- Sits inside a robot's torso where its front and rear shells meet on the flank. It joins the front shell to the frame and the rear shell to the front one.
- Datum: outer skin at the parting line; y to the rear, depth inward.
- Both shells are 3 mm thick. Their skins fall inward by 3 degrees on either side of the parting.
- A steel tab of the frame has its front face at y = -12. Its M4 screw points forward, 22 mm deep.
- The rear shell's M4 shoulder screw enters through the skin at y = 13. Its shoulder ends 4 mm below the skin.
- The rear shell slides on from behind, and its edge must end up flush.
- Nothing may show on the front shell.
- Load: 60 N fore or aft at the tab.
- Four places in each robot, both sides and two heights: 600 a year.

Thin formed shells can carry no threads, so this block brings two, at 87 degrees to each other: one runs straight forward, the other is square to the falling skin. Sintered nylon gives the angled seat and both holes in one piece, and takes heat-set M4 inserts in 5.6 mm holes.

The block is 28 mm wide and runs from y = -40 to 24. Its front 40 mm are bonded inside the front shell, so the outside stays clean. The rest is a tongue that the rear shell slides over, which lines the two skins up. The outer face follows the 3 degree fall on both sides of the parting.

The body is about 10 mm thick, but swells to a depth of 30 mm ahead of the tab, leaving 5 mm of nylon below the insert. The 60 N act 19 mm from the bond: 60 x 19 / (28 x 40²/6) = 0.15 MPa, little for an adhesive. The block is symmetrical across its width, so one shape serves both flanks.

The model, in FreeCAD:

```python
"""Shell block. Bonded to the front shell; its tongue runs on under the rear shell and lines the two up.
z points outward from the skin, so depths are negative."""

import math
import FreeCAD as App
import Part
from FreeCAD import Vector

WALL = 3  # of the formed shells
INSERT_HOLE, INSERT_L = 5.6, 8  # for M4 heat-set inserts with a 6.3 knurl
TORSO_DRAFT = 3
TAB_Y = -12
BLOCK_HALF = 14
BLOCK_FRONT = -40
BLOCK_REAR = 24
BLOCK_INSERT = -22
REAR_SCREW_Y = 13


def tan(degrees):
    return math.tan(math.radians(degrees))


BLOCK_SEAT = App.Placement(Vector(0, REAR_SCREW_Y, -REAR_SCREW_Y * tan(TORSO_DRAFT)), App.Rotation(Vector(1, 0, 0), -TORSO_DRAFT))  # where a rear screw's head bears

under = lambda y: (y, -WALL - 0.2 - abs(y) * tan(TORSO_DRAFT))
profile = [
    under(BLOCK_FRONT),
    (BLOCK_FRONT, -13),
    (TAB_Y - 14, BLOCK_INSERT - 8),
    (TAB_Y, BLOCK_INSERT - 8),
    (TAB_Y, -13),
    (BLOCK_REAR, -13),
    under(BLOCK_REAR),
    under(0),
]
points = [Vector(-BLOCK_HALF, y, z) for y, z in profile]
block = Part.Face(Part.makePolygon(points + points[:1])).extrude(Vector(2 * BLOCK_HALF, 0, 0))

insert_hole = Part.makeCylinder(INSERT_HOLE / 2, INSERT_L + 3, Vector(0, TAB_Y, BLOCK_INSERT), Vector(0, -1, 0))
screw_hole = Part.makeCylinder(INSERT_HOLE / 2, 15, Vector(0, 0, -15)).transformed(BLOCK_SEAT.toMatrix())
block = block.cut(insert_hole).cut(screw_hole)

result = block
Part.show(result)
```
